- One of two crossing handles of a plier-type card punch; this one goes outside the other.
- Datum: main rivet at 0,0; x toward the hand, y toward this handle's back.
- Main rivet: 4.8 mm in one cheek, 3.9 mm in the other.
- The other handle, 11.5 mm over its cheeks, passes inside at the rivet and turns 21°.
- Jaws 8 mm thick lie between the cheeks at both other joints. Jaw screw at (−16.8, −9.8): 4.9 mm shoulder in one cheek, 3.5 mm shank in the other. Slide rivet at (16.5, 12.8): 3.7 and 2.4 mm.
- A soft grip covers it from x 26 to the tip and must not pull off.
- Load: 130 N at x 94 while cutting, with 1,300 N at the jaw screw and 2,000 N at the main rivet; 300 N when shut on its stop. No permanent bend.
- Damp hands, indoors.
- 50,000 a year, on presses that move along one axis.

Low mass and press tooling point to a channel of 1.5 mm strip, open toward the other handle. It is 8.5 mm wide inside, which gives an 8 mm jaw 0.25 mm a side.

At the main rivet the cheeks must clear 11.5 mm. They step out 1.75 mm each, to 12 mm inside, and step back in at the eye. Stress peaks at this throat, at an estimated 600 MPa, still to be tested. That rules out mild steel. Soft C45 is pressed, then hardened to 36 HRC, which bears about 950 MPa, and nickel plated against damp hands.

All bends have 2.25 mm inside radius, 1.5 thicknesses, to suit C45 strip. The first press forms the channel and the rear step. A second die wedges the eyes inward with ramps, because the press has no side motion.

Each joint has a large hole in one cheek and a small one in the other, so a shouldered pin can lock to one cheek only. Two 3 mm holes in each cheek key the grip, and two 2.5 mm holes in the spine locate the tools.

The model, in CadQuery:

```python
"""Outer handle."""

from math import cos, radians, sin, tan
import cadquery as cq

SCREW_X, SCREW_Y = -16.8, 9.8
SLIDER_X, SLIDER_Y = 16.5, 12.8  # almost as far behind as the screw is in front, which keeps the jaws parallel
SCREW_HOLE, MAIN_HOLE, SLIDER_HOLE = 5, 4.9, 3.8
THREAD_HOLE, MAIN_TENON_HOLE, SLIDER_TENON_HOLE = 3.6, 4, 2.5  # in the cheek that a shoulder bears on
SHEET, EYE_R = 1.5, 5.3
SPINE_R = 2.5 * SHEET
SHANK_W, SIDE_PLAY, CROSS_PLAY = 8, 0.25, 0.25  # the jaws between the cheeks, and cheek over cheek
INSIDE = SHANK_W / 2 + SIDE_PLAY
OUTSIDE = INSIDE + SHEET
CROWN, CROWN_SLOPE = [(-30, 2), (56, 35.9), (120, 37.5)], 26.5  # two arcs along the back of the channel
BACK = [(-12.5, -2.4), (1.5, 10.7), (18.8, 21)]  # the cheek's edge from the eye to the spine
THROAT_R, NOTCH_R, SPINE_LEAN = 3, 2, 20  # its two hollow corners, and the spine's front edge
BELLY = [(4, -7.8), (22.5, 7)]  # the cheek's other edge, which runs on as the channel's rim
RIM = [(32, 15), (41, 19.3), (54, 24.7), (67, 29.9), (80, 33.5), (93, 35.3), (103, 36), (108, 36.8)]  # inside the grip
JOGGLE, JOGGLE_ANGLE = SHEET + CROSS_PLAY, 40
JOGGLE_R = SPINE_R - SHEET  # inside, as at the spine: the tightest bend that C45 strip takes
JOGGLE_LINES = [((-9.6, -7.9), 142), ((11.3, 8.3), -18.5)]  # a point and the heading of each edge of the raised field
ANCHOR_D, ANCHORS = 3, [(32, 20.5), (56, 29.3)]  # the grip runs through these holes in both cheeks
LOCATOR_D, LOCATORS = 2.5, (0.5, 0.8)  # holes for the pegs of die and mould, as shares of the crown's length
GRIP_LEAN = 9


def toward(angle, length=1):
    return cq.Vector(length * cos(radians(angle)), length * sin(radians(angle)), 0)


def crown():
    start, middle, end = (cq.Vector(*p) for p in CROWN)
    first = cq.Edge.makeTangentArc(start, toward(CROWN_SLOPE), middle)
    second = cq.Edge.makeTangentArc(middle, first.tangentAt(1), end)
    return cq.Wire.assembleEdges([first, second])


def channel(inset, depth=35):
    """The solid that the channel's outer face bounds, moved in by inset."""
    path, half = crown(), OUTSIDE - inset
    flat = OUTSIDE - SPINE_R
    return (
        cq.Workplane(cq.Plane(path.positionAt(0), (0, 0, 1), path.tangentAt(0)))
        .moveTo(-half, depth)
        .lineTo(-half, SPINE_R)
        .tangentArcPoint((-flat, inset), relative=False)
        .lineTo(flat, inset)
        .tangentArcPoint((half, SPINE_R), relative=False)
        .lineTo(half, depth)
        .close()
        .sweep(path, transition="transformed")
    )


def raised_field(inset):
    """The solid that the joggled cheeks of the outer handle bound, moved in by inset."""
    low, high = OUTSIDE - inset, OUTSIDE + JOGGLE - inset
    edge = inset * tan(radians(JOGGLE_ANGLE / 2))
    toe = edge - JOGGLE / tan(radians(JOGGLE_ANGLE))
    step = (
        cq.Sketch()
        .polygon([(-5, 0), (50, 0), (50, high), (edge, high), (toe, low), (-5, low), (-5, 0)])
        .vertices(cq.NearestToPointSelector((edge, high, 0)))
        .fillet(JOGGLE_R + SHEET - inset)
        .reset()
        .vertices(cq.NearestToPointSelector((toe, low, 0)))
        .fillet(JOGGLE_R + inset)
        .reset()
    )
    front, rear = (
        cq.Workplane(cq.Plane(cq.Vector(*point), toward(heading - 90), -toward(heading)))
        .placeSketch(step)
        .extrude(30, both=True)
        for point, heading in JOGGLE_LINES
    )
    return front.intersect(rear).mirror("XY", union=True)


def handle_form(inset):
    return channel(inset).union(raised_field(inset))


def handle_outline():
    under, ahead, over = (cq.Vector(SCREW_X, -SCREW_Y) + toward(a, EYE_R) for a in (-80, 180, 108))
    notch = toward(90 + SPINE_LEAN, 6) + cq.Vector(*BACK[-1])
    belly = cq.Edge.makeThreePointArc(under, *(cq.Vector(*p) for p in BELLY))
    outline = (
        cq.Workplane("XY")
        .moveTo(over.x, over.y)
        .threePointArc(ahead, under)
        .threePointArc(*BELLY)
        .spline(
            RIM,
            tangents=[belly.tangentAt(1), cq.Vector(*RIM[-1]) - cq.Vector(*RIM[-2])],
            includeCurrent=True,
        )
        .lineTo(RIM[-1][0], 45)
        .lineTo(notch.x, 45)
        .lineTo(notch.x, notch.y)
        .lineTo(*BACK[-1])
        .threePointArc(BACK[1], BACK[0])
        .close()
    )
    return (
        cq.Sketch()
        .face(outline.val())
        .vertices(cq.NearestToPointSelector((*BACK[0], 0)))
        .fillet(THROAT_R)
        .reset()
        .vertices(cq.NearestToPointSelector((*BACK[-1], 0)))
        .fillet(NOTCH_R)
        .reset()
    )


def cheek_holes():
    """Place and diameter of each hole, on the outer face of its cheek."""
    main_z = OUTSIDE + JOGGLE
    return [((SCREW_X, -SCREW_Y, -OUTSIDE), SCREW_HOLE), ((SCREW_X, -SCREW_Y, OUTSIDE), THREAD_HOLE),
            ((0, 0, -main_z), MAIN_HOLE), ((0, 0, main_z), MAIN_TENON_HOLE),
            ((SLIDER_X, SLIDER_Y, OUTSIDE), SLIDER_HOLE), ((SLIDER_X, SLIDER_Y, -OUTSIDE), SLIDER_TENON_HOLE),
            *[((x, y, z), ANCHOR_D) for x, y in ANCHORS for z in (OUTSIDE, -OUTSIDE)]]


part = (
    cq.Workplane("XY", origin=(0, 0, -10))
    .placeSketch(handle_outline())
    .extrude(20)
    .intersect(handle_form(0))
    .cut(handle_form(SHEET))
)
for place, d in cheek_holes():
    part = part.cut(cq.Workplane("XY", origin=place).cylinder(4 * SHEET, d / 2))
for share in LOCATORS:
    plane = cq.Plane(crown().positionAt(share), (0, 0, 1), toward(90 + GRIP_LEAN))
    part = part.cut(cq.Workplane(plane).cylinder(4 * SHEET, LOCATOR_D / 2))

result = part
```
